- Job: lead two round cables out of a lawn mower's sealed electronics lid and keep splashing rain out (IPX4).
- Hole in the lid: 20 mm across, through a 3 mm plastic wall. The upper side is wet at times, the lower side must stay dry.
- Cables: both 3.6 mm in diameter, side by side, 3 mm to each side of the hole's centre, running straight through.
- The cables arrive with plugs fitted at both ends. The plugs pass the 20 mm hole but can't be threaded through a close-fitting seal.
- It is pushed in by hand from above, and must hold when a cable is tugged during assembly.
- The hole needs two pieces if the seal is divided: 60,000 pieces a year.

Since the plugs are already on, the seal has to open. I split it through both cables into two halves. The cables lie symmetrically, so the halves are the same piece, turned round, and one cavity shape makes both.

EPDM stands weather and stays elastic. Each half is pressed with its split face on the parting line, which leaves the grooves open to the mould.

- The grooves make a 3.24 mm bore for a 3.6 mm cable. That tenth of squeeze seals and grips.
- The neck is 20.6 mm across in a 20 mm hole, so the wall presses the split shut.
- Below the wall a barb swells to 22 mm, with a taper to lead it in. Above, a 24 mm flange, 1.5 mm thick, stops it from going through.

The model, in FreeCAD:

```python
"""Display grommet."""

import FreeCAD as App
import Part
from FreeCAD import Vector

WALL = 3  # of the lid, round the hole
GROMMET_D = 20

SENSOR_AND_DISPLAY = [(3, 3.6), (-3, 3.6)]
leads = SENSOR_AND_DISPLAY

r = GROMMET_D / 2
lip = Part.makeCone(r + 0.1, r + 1, 1.5, Vector(0, 0, -1.5))
neck = Part.makeCylinder(r + 0.3, WALL)
flange = Part.makeCylinder(r + 2, 1.5, Vector(0, 0, WALL))
part = lip.multiFuse([neck, flange]).removeSplitter()

for x, d in leads:
    part = part.cut(Part.makeCylinder(0.9 * d / 2, WALL + 5, Vector(x, 0, -2.5)))

# Keep the half on the +y side
half = Part.makeBox(2 * r + 10, r + 5, WALL + 5, Vector(-r - 5, 0, -2.5))
result = part.common(half).removeSplitter()
Part.show(result)
```
